- Job: rear half of the housing between the wheels of a balancing robot. It covers two gear drives and backs them when a wheel is knocked.
- Datum: x from the centre, y rearward from the wheel axle, which is also the seam, z from the floor. The axle is at z 32.
- Wheels: 64 mm across, inner faces at x ±61. Below the axle, stay within 30 mm of it, so that the body never touches the floor.
- Gear drives: x 37.5 to 55.2, up to 20 mm behind the axle. Each ends in a 14.4 mm round boss on the axle line, x 55.2 to 60.2. Inboard, the axle reaches x 32 and a 12.5 mm boss round it x 33.8, and the motors lie above z 37.
- Frame: rear face y 3.5, holes at (±50.5, 78). Behind it stand the battery's pocket, x ±36.7 from z 59.3 up and back to y 27.6, and bosses out to x ±44.5 from z 73 up.
- Screws: 2.6 mm thread-forming, with 4.9 mm heads, driven from behind.
- Front half: 116 mm wide, with a 1.2 mm tongue on its side edges and bosses that end at the seam at (±25, 31).
- Belt shell: closes round the upper part, with room for 116.4 x 46.4 up to z 85.
- Toppling on hard floors. 20,000 a year.

Ground clearance and wheel knocks shape this shell. Its back lies at y 23 and its feet end at z 16, so the lowest corner is √(23² + 16²) = 28 mm from the axle and passes inside the wheel's 32 mm at any tilt.

Each side wall has half of a 14.8 mm hole round the drive's boss. With 0.2 mm of play it leaves the bearing alone in normal running, but catches the boss when a wheel is hit.

PC-ABS takes toppling. The shell is moulded with 2.2 mm walls, and all features draw along y, the inside forward and the outside and screw wells' bores rearward, so there is no slide. An arch up to z 30 leaves two feet.

A 2 mm floor at z 33 closes the inside, notched round the gear drives. Two ears rise to z 85 inside the belt and carry the upper screw wells, each tied to the side wall by a solid web. Two more wells meet the front half at the feet.

CAD program (CadQuery, mm):

```python
"""Base rear."""

import math
import cadquery as cq

LEFT, RIGHT = 1, -1
WALL = 2.2
DRAFT, RIB_DRAFT, BORE_DRAFT = 1, 0.5, 0.6
LIP = 1.2  # height of the stepped joint between two shells
CLEAR = 2.9
WELL_D, WELL_OD, WELL_FLOOR = 5.6, 8.6, 2
BELT_TOP = 150
BASE_W, BASE_DEPTH, BASE_R, BASE_BOTTOM, BASE_TOP = 58, 23, 5, 16, 85
ARCH_W, ARCH_TOP = 32, 30
BASE_EDGE = [(45.5, BASE_TOP), (45.5, 63), (38, 58.5), (0, 51)]  # upper edge, inside the belt
FLOOR_Z, FLOOR_END, FLOOR_NOTCH = (33, 35), 43.8, (37, 15.4)
PLATE_REAR = 3.5
BASE_SCREWS = [(50.5, 78)]
FOOT_SCREWS = [(25, 31)]
WHEEL_R = 32
WHEEL_IN = 61
OUTER_BEARING = (5, 11, 5)
AXLE_X = (32, 67)


def pair(points):
    """The points and their mirror images about the centre line."""
    return [q for x, z in points for q in [(x, z), (-x, z)]]


def lean(length, draft):
    return abs(length) * math.tan(math.radians(draft))


def pad(x0, x1, z0, z1, start, end, draft):
    """A rectangular block along y; with draft it narrows from start to end."""
    w, h = abs(x1 - x0), abs(z1 - z0)
    step = 2 * lean(end - start, draft)
    return (
        cq.Workplane("XZ", origin=((x0 + x1) / 2, start, (z0 + z1) / 2))
        .rect(w, h)
        .workplane(offset=start - end)
        .rect(w - step, h - step)
        .loft(ruled=True)
    )


def peg(d, start, end, draft=0):
    """A round boss along y of diameter d at its start; a negative draft widens it toward the end."""
    return (
        cq.Workplane("XY")
        .polyline([(0, start), (d / 2, start), (d / 2 - lean(end - start, draft), end), (0, end)])
        .close()
        .revolve(360, (0, 0, 0), (0, 1, 0))
    )


def wells(body, points, floor, depth):
    """Deep screw wells of a rear shell."""
    boss = peg(WELL_OD, floor, depth - WALL / 2, -RIB_DRAFT)
    well = peg(WELL_D, floor + WELL_FLOOR, depth + 1, -RIB_DRAFT)
    clearance = peg(CLEAR, floor, floor + WELL_FLOOR)
    for x, z in points:
        at = (x, 0, z)
        body = body.union(boss.translate(at)).cut(well.translate(at)).cut(clearance.translate(at))
    return body


def base_plan(by=0.0):
    """The rear half of the base seen from above, drafted toward the rear."""
    w, d = BASE_W - by, BASE_DEPTH - by
    end = w - lean(d, DRAFT)
    return (
        cq.Workplane("XY")
        .polyline([(-w, 0), (w, 0), (end, d), (-end, d)])
        .close()
        .extrude(BELT_TOP)
        .edges("|Z and >Y")
        .fillet(BASE_R - by)
    )


def base_face():
    """The base seen from the front: two feet, the arch between them, and two ears."""
    wide = BASE_W + 2
    half = [(wide, BASE_BOTTOM), (wide, BASE_TOP), *BASE_EDGE]
    sketch = cq.Workplane("XY").moveTo(-ARCH_W, BASE_BOTTOM).threePointArc((0, ARCH_TOP), (ARCH_W, BASE_BOTTOM))
    for x, z in half + [(-x, z) for x, z in reversed(half) if x]:
        sketch = sketch.lineTo(x, z)
    face = cq.Face.makeFromWires(sketch.close().val())
    corners = [v for v in face.Vertices() if abs(abs(v.X) - ARCH_W) < 0.1]
    return face.fillet2D(5, corners).outerWire()


def base_block(start, end):
    """The front view of the base carried along y, narrowing from start to end."""
    first = base_face()
    last = first.offset2D(-lean(end - start, DRAFT), "intersection")[0]
    sections = [
        wire.moved(cq.Plane.named("XZ", (0, y, 0)).location)
        for wire, y in ((first, start), (last, end))
    ]
    return cq.Workplane(obj=cq.Solid.makeLoft(sections, True))


def base_shell():
    floor = pad(-FLOOR_END, FLOOR_END, *FLOOR_Z, BASE_DEPTH - WALL, 0, RIB_DRAFT)
    for way in (LEFT, RIGHT):
        floor = floor.cut(pad(way * FLOOR_NOTCH[0], way * BASE_W, 0, BASE_TOP, 0, FLOOR_NOTCH[1], DRAFT))
        floor = floor.cut(pad(way * (AXLE_X[0] - 0.6), way * BASE_W, 0, BASE_TOP, 0, 7, DRAFT))

    # the rebate of the stepped joint
    by = WALL / 2 - 0.05
    rebate = cq.Workplane("XY", origin=(0, 0, by)).box(
        2 * (BASE_W - by), LIP + 0.1, BELT_TOP - 2 * by, centered=(True, False, False)
    )
    # backs the gear drive's boss in a knock
    bearing = (
        cq.Workplane("YZ", origin=(0, 0, WHEEL_R))
        .circle((OUTER_BEARING[1] + 3.8) / 2)
        .extrude(WHEEL_IN, both=True)
    )
    return (
        base_plan()
        .cut(base_plan(WALL))
        .cut(rebate)
        .intersect(base_block(-2, BASE_DEPTH + 1))
        .cut(bearing)
        .union(floor)
    )


shell = base_shell()
for x, z in pair(BASE_SCREWS):
    shell = shell.union(
        pad(x, math.copysign(BASE_W - WALL + 0.2, x), z - 3.2, z + 3.2, PLATE_REAR, BASE_DEPTH - WALL, -BORE_DRAFT)
    )
shell = wells(shell, pair(BASE_SCREWS), PLATE_REAR, BASE_DEPTH)
shell = wells(shell, pair(FOOT_SCREWS), 0, BASE_DEPTH)

result = shell
```
